This is the body of the lower axial magnet in a levitated pump; with the pump upside down, it alone carries the 11 kg rotor. Measure down from its upper face: a steel disc 82 mm across turns 0.4 mm above, and a 28 mm shaft nut passes through the middle. It houses a ring coil of 54.6 mm bore, 73.4 mm outside and 13 mm high, flush or sunk, whose lead leaves at 250°, 8 mm down. Six M4 screws on a 94.4 mm circle, the first at 30°, pass up through it and through a spacer ring, 85 mm in bore and 104 mm outside, that rests on its upper face, into the magnet above. Underneath, a circuit board hangs on three M3 screws at radius 42 mm, at 0°, 120° and 240°. Other leads run past at radius 54.5 mm, and 21.5 mm of depth is free, down to a socket on the board. The surroundings are nitrogen or vacuum. Quantity: 1,500 a year.

A steady field needs no laminations, so plain S235 steel is turned to a ring and nickel plated against rust.

The coil lies in a groove from radius 27 to 37 mm, 14 mm deep, which sinks it 1 mm below the face. Inside the groove is a pole of 1,272 mm²; outside it, 980 mm² lies under the disc. Holding 108 N takes about 0.3 T in the inner pole. The 6 mm floor under the groove passes the same flux through 2π x 27 x 6 = 1,018 mm², at under 0.4 T, so there is ample reserve for lifting and control.

The 36 mm bore clears the nut by 4 mm. The outside is 104 mm, which puts the M4 holes beyond the disc's edge and leaves the passing leads free. A 4 mm radial hole lets the coil's lead out. Total height is 20 mm, and the blind M3 threads enter the outer rim from below.

The model, in CadQuery:

```python
"""Lower yoke. Its underside is at z = 0; the upper face, from which the brief measures down, is at z = 20."""

from math import cos, radians, sin, tan
import cadquery as cq

PITCH, CORE = 0.5, 2.5  # M3 thread
SHAFT_R = 18
YOKE_R = 52
YOKE_H = 20
COIL_IN, COIL_OUT, COIL_H = 27, 37, 14
POST_R = 42
LEAD_ANGLE = 250
YOKE_SCREWS = (6, 47.2)
LEAD_Z = 8

# ring with broken edges, coil groove and screw holes
count, screw_r = YOKE_SCREWS
yoke = (
    cq.Workplane("XY")
    .circle(YOKE_R)
    .circle(SHAFT_R)
    .extrude(YOKE_H)
    .edges("%CIRCLE")
    .chamfer(0.4)
    .faces(">Z")
    .workplane(origin=(0, 0, YOKE_H))
    .circle(COIL_OUT)
    .circle(COIL_IN)
    .cutBlind(-COIL_H)
    .faces(">Z")
    .workplane(origin=(0, 0, YOKE_H))
    .polarArray(screw_r, 30, 360, count)
    .hole(4.5)
)

# tapped post holes from below, with a 140 degree drill point
tap_depth = 6
depth = tap_depth + 3 * PITCH
post_hole = (
    cq.Workplane("XZ")
    .polyline([
        (0, 0),
        (3 / 2, 0),
        (3 / 2, tap_depth),
        (CORE / 2, tap_depth),
        (CORE / 2, depth),
        (0, depth + CORE / 2 / tan(radians(140 / 2))),
    ])
    .close()
    .revolve(360, (0, 0, 0), (0, 1, 0))
)
for angle in (0, 120, 240):
    yoke = yoke.cut(post_hole.translate((POST_R, 0, 0)).rotate((0, 0, 0), (0, 0, 1), angle))

# lead hole from the rim into the coil groove
out = cq.Vector(cos(radians(LEAD_ANGLE)), sin(radians(LEAD_ANGLE)), 0)
lead_hole = (
    cq.Workplane(cq.Plane(origin=out * YOKE_R + cq.Vector(0, 0, YOKE_H - LEAD_Z), normal=out))
    .circle(4 / 2)
    .extrude(-17)
)

result = yoke.cut(lead_hole)
```
